On top of a drone, a 1.1 kg soft-cased battery, 216 × 54 mm at its base, is strapped down on a flat metal plate 53 mm wide. Something between them must stop it sliding and protect its skin from the plate's edges. From the battery's centre, in mm toward the tail, the plate has windows 36 mm wide at −98 to −54, −49 to 1, 15 to 44, 49 to 77 and 91 to 103. Flush M3 screws at (±18.5, 8) and (±20, 84) must stay reachable with a key. Accelerations reach 61 m/s², so the battery pushes with up to 67 N. It is used at −10 to +40 °C and needs as little weight as possible. 400 aircraft are built a year.

Grip and softness call for rubber. EPDM stays flexible in frost and bears sun and weather. It comes as 2 mm self-adhesive sheet and is cut flat by laser, so no tool is needed.

At 52 × 212 mm with rounded corners, the pad stays 0.5 mm inside the plate's sides and just within the battery's outline, where nothing can catch and peel it. The plate's five windows are repeated in it. They take away more than half the rubber, some 14 g, and leave about 5,000 mm² in contact. Spread over that, 67 N is only 0.013 MPa, so the pad doesn't squash.

Four 7.5 mm holes lie over the screw heads. The plate can then be unscrewed without peeling off the pad.

CAD program (build123d, mm):

```python
"""Battery pad."""

from build123d import *

LONG_POSTS = [(18.5, 2), (20, 78), (19, 112)]
TOP_WINDOWS, TOP_WINDOW_W = [(-207, -186), (-180, -156), (-142, -117), (-104, -60), (-55, -5), (9, 38), (43, 71), (85, 97)], (28, 36)  # ahead of the battery and under it
BATTERY_SIZE, BATTERY_Y, PAD_SIZE, PAD_T = (54, 216, 70), -6, (52, 212), 2
PAD_KEY_HOLE = 7.5  # over the top plate's screws
SIDES = (1, -1)


def both_sides(points):
    return [(side * x, y) for x, y in points for side in SIDES]


def top_windows(spans):
    with BuildSketch(mode=Mode.PRIVATE) as windows:
        for front, back in spans:
            with Locations((0, (front + back) / 2)):
                RectangleRounded(TOP_WINDOW_W[abs(front - BATTERY_Y) < BATTERY_SIZE[1] / 2], back - front, 4)
    return windows.sketch


with BuildPart() as part:
    with BuildSketch():
        RectangleRounded(*PAD_SIZE, 6)
        with Locations((0, -BATTERY_Y)):
            add(top_windows(TOP_WINDOWS[3:]), mode=Mode.SUBTRACT)
        with Locations(*[(x, y - BATTERY_Y) for x, y in both_sides(LONG_POSTS[:2])]):
            Circle(PAD_KEY_HOLE / 2, mode=Mode.SUBTRACT)
    extrude(amount=PAD_T)

result = part.part
```
